Under the floor of a robot's bucket, a conveyor belt's shafts turn in small posts. Three identical posts are needed a year.

- The shaft's axis lies 19.3 mm below the floor's underside.
- The bearing is 13 mm outside and 5 wide, with a flange 15 across and 1.1 thick. It must be held by a press fit.
- The floor is 3 mm aluminium. M3 countersunk screws come down through it, because cubes slide on top. Their holes are 12 mm apart, along the belt's run, centred over the shaft.
- The belt pulls the bearing with up to 34 N along its run, square to the shaft.
- Belt and disc turn beside the post. Along the shaft, 8 mm is free for it.

The post's profile is flat, so it is cut by laser from 6 mm 6061-T6. Its foot is then drilled and tapped in a jig. Six millimetres leave 1.5 beside each M3 thread, and thinner plate would soon break out there.

The outline is 20 mm wide with a round end, which keeps 3.5 mm of metal round the bearing. The seat is 12.99 mm, 0.01 under the bearing, for the press fit. A laser doesn't cut that closely, so it leaves the hole at about 12.7, and a reamer then brings it to 13 N7.

The belt pulls at 19.3 mm from the floor: 34 × 19.3 = 656 N mm. The screws are set 12 mm apart along that pull, so the tilt adds only about 55 N to one of them. The threads are 8 mm deep, and even the tap drill's point ends well short of the bearing.

The model, in build123d:

```python
"""Pillow post.

The origin lies on the shaft's axis, in one face of the post. z runs along the shaft, and y up to the floor's underside, at 19.3.
FLOOR_W and BELT_W are the heights of that underside and of the axis, from a datum higher up on the robot; only their difference counts here.
"""

import math
from build123d import *

M3 = 3
M4 = 4
SINK = 6.8  # ISO 10642 M3 head
BORE = 6
BEARING = dict(bore=BORE, outside=13, width=5, flange=15, lip=1.1, race=8.2, ball=2)  # F686ZZ
PRESS = 0.01  # the seats are reamed so much under the bearings, to N7
SEAT = BEARING["outside"] - PRESS
FLOOR_W = -172
BELT_W = -191.3
PILLOW_W = 20
PILLOW_T = 6
PILLOW_STEP = 12
PILLOW_THREAD = 8


def holes(spots, d):
    with Locations(*spots):
        Circle(d / 2, mode=Mode.SUBTRACT)


def drilled(plane, spots, d, depth, sink=False):
    """Holes from a plane into the part."""
    with Locations(*[plane.location * Pos(*spot) for spot in spots]):
        Cylinder(d / 2, depth, align=(Align.CENTER, Align.CENTER, Align.MAX), mode=Mode.SUBTRACT)
        if sink:
            Cone(d / 2, SINK / 2, (SINK - d) / 2, align=(Align.CENTER, Align.CENTER, Align.MAX), mode=Mode.SUBTRACT)


def tapped(plane, spots, d, depth):
    """Blind threads, with the tap drill three pitches deeper and its point."""
    core, further = {M3: (2.5, 1.5), M4: (3.3, 2.1)}[d]
    drilled(plane, spots, d, depth)
    drilled(plane, spots, core, depth + further)
    with Locations(*[plane.location * Pos(*spot, -depth - further) for spot in spots]):
        Cone(0, core / 2, 0.3 * core, align=(Align.CENTER, Align.CENTER, Align.MAX), mode=Mode.SUBTRACT)


def run_of(points, aside=0.0):
    """Lines through the points, with an arc at each one that has a radius; aside shifts the run to its left."""
    spots, edges = [Vector(*p[:2]) for p in points], []
    ways = [(b - a).normalized() for a, b in zip(spots, spots[1:])]
    left = [Vector(-w.Y, w.X) for w in ways]
    here = spots[0] + left[0] * aside
    for k in range(1, len(points) - 1):
        corner = spots[k] + (left[k - 1] + left[k]) * (aside / (1 + left[k - 1].dot(left[k])))
        turn = math.atan2(ways[k - 1].cross(ways[k]).Z, ways[k - 1].dot(ways[k]))
        radius = points[k][2] - math.copysign(1, turn) * aside if len(points[k]) > 2 else 0
        back = radius * abs(math.tan(turn / 2))
        edges.append(Edge.make_line(here, corner - ways[k - 1] * back))
        here = corner + ways[k] * back
        if radius:
            edges.append(Edge.make_tangent_arc(corner - ways[k - 1] * back, ways[k - 1], here))
    return edges + [Edge.make_line(here, spots[-1] + left[-1] * aside)]


def facing_up(edges):
    face = Face(Wire(edges))
    return face if face.normal_at().Z > 0 else -face


def outline(*points):
    """A face from its corners, (x, y) or (x, y, radius)."""
    start = ((points[0][0] + points[-1][0]) / 2, (points[0][1] + points[-1][1]) / 2)
    edges = run_of([start, *points, start])
    return facing_up([Edge.make_line(edges[-1] @ 0, edges[0] @ 1), *edges[1:-1]])


def oblong(xs, ys, radius=0):
    return outline(*[(xs[a], ys[b], radius) for a, b in ((0, 0), (1, 0), (1, 1), (0, 1))])


def pillow_holes(apart):
    return [(PILLOW_T / 2, a * apart / 2) for a in (-1, 1)]


wide = PILLOW_W
seat = SEAT
apart = PILLOW_STEP

top = FLOOR_W - BELT_W
with BuildPart() as post:
    with BuildSketch():
        Circle(wide / 2)
        add(oblong((-wide / 2, wide / 2), (0, top)))
        holes([(0, 0)], seat)
    extrude(amount=PILLOW_T)
    tapped(Plane.ZX.offset(top), pillow_holes(apart), M3, PILLOW_THREAD)

result = post.part
```
